The cup holds the fruit while a 94 mm plate presses it. It hangs in a 98 mm hole in a steel deck, whose top face is the datum, and must lift straight out by hand. A bowl's rim lies 65 mm below the datum. Behind the cup, the nearest hinge part is 53 mm from its axis.

Inside, a 94 mm filter disc lies at the bottom. Its domed middle, 74 mm across, must drain freely, while the flat brim round it needs support out to 42 mm radius, where the disc's edge starts to turn up at 45°. The pressing force of 573 N reaches the cup through that brim. It should take at least 350 ml of fruit with 10 mm left free at the top. Acid juice, dishwashing and bare fingers are normal. Yearly need: 30,000.

For a seamless, washable wall I deep draw the cup from 304. The body is 97 mm outside with a 0.5 mm wall, so the bore is 96 mm and the plate has 1 mm all round. The wall hangs the load: 573 N over its ring section is about 4 MPa. The fruit also pushes it outward, with at most 573 N over the bore's area, or 0.08 MPa. That makes about 8 MPa round the wall, still little for 304.

It goes 62 mm below the deck, which keeps 3 mm above the bowl. Filled to 10 mm under the rim, it takes about 385 ml over the filter.

The floor is pierced to 76 mm after drawing. What remains is a ledge that carries the filter's brim and leaves the dome open. Left square, the opening's edge could cut a finger that washes the cup, so it is deburred and rounded to 0.2 mm on both faces. The 0.5 mm sheet has room for both radii, and the ledge is flat from 38.2 mm radius. The inside corner has a 5.5 mm radius, which suits the draw and leaves the ledge flat to 42.5 mm.

The rim is curled outward to 105 mm. It rests on the deck, hides its own cut edge from fingers and passes the hinge.

The model, in OpenSCAD:

```openscad
// Cup. Origin: where the curled rim lies on the deck.

$fn = 192;

CUP_D = 97;
CUP_DEPTH = 62;
CUP_CORNER = 6;
RIM_R = 2.25;
CUP_T = 0.5;  // gauge
RIM_CURL = 300;  // degrees of the curl
CUP_OPENING = 76;
EDGE_R = 0.2;  // the opening's edge is deburred and rounded on both faces, for fingers
ARC_STEP = 5;  // degrees between the points of an arc

r = CUP_D / 2;
floor_z = -CUP_DEPTH;

// A point on the rim's curl, turn degrees on from the wall.
function curl_point(radius, turn) =
    [r - CUP_T + RIM_R + radius * cos(180 - turn), RIM_R + radius * sin(180 - turn)];

// Points of an arc about centre, from angle a to angle b.
function arc(centre, radius, a, b) =
    [for (t = [a : (b > a ? ARC_STEP : -ARC_STEP) : b]) centre + radius * [cos(t), sin(t)]];

module cup() {
    corner = [r - CUP_CORNER, floor_z + CUP_CORNER];
    edge_x = CUP_OPENING / 2 + EDGE_R;

    rotate_extrude()
        polygon(concat(
            // outside of the corner and wall
            arc(corner, CUP_CORNER, 270, 360),
            // rim, out along the inside of the curl and back over it
            [for (turn = [0 : ARC_STEP : RIM_CURL]) curl_point(RIM_R - CUP_T, turn)],
            [for (turn = [RIM_CURL : -ARC_STEP : 0]) curl_point(RIM_R, turn)],
            // inside of the wall and corner
            arc(corner, CUP_CORNER - CUP_T, 360, 270),
            // rounded edge of the opening
            arc([edge_x, floor_z + CUP_T - EDGE_R], EDGE_R, 90, 180),
            arc([edge_x, floor_z + EDGE_R], EDGE_R, 180, 270)
        ));
}

cup();
```
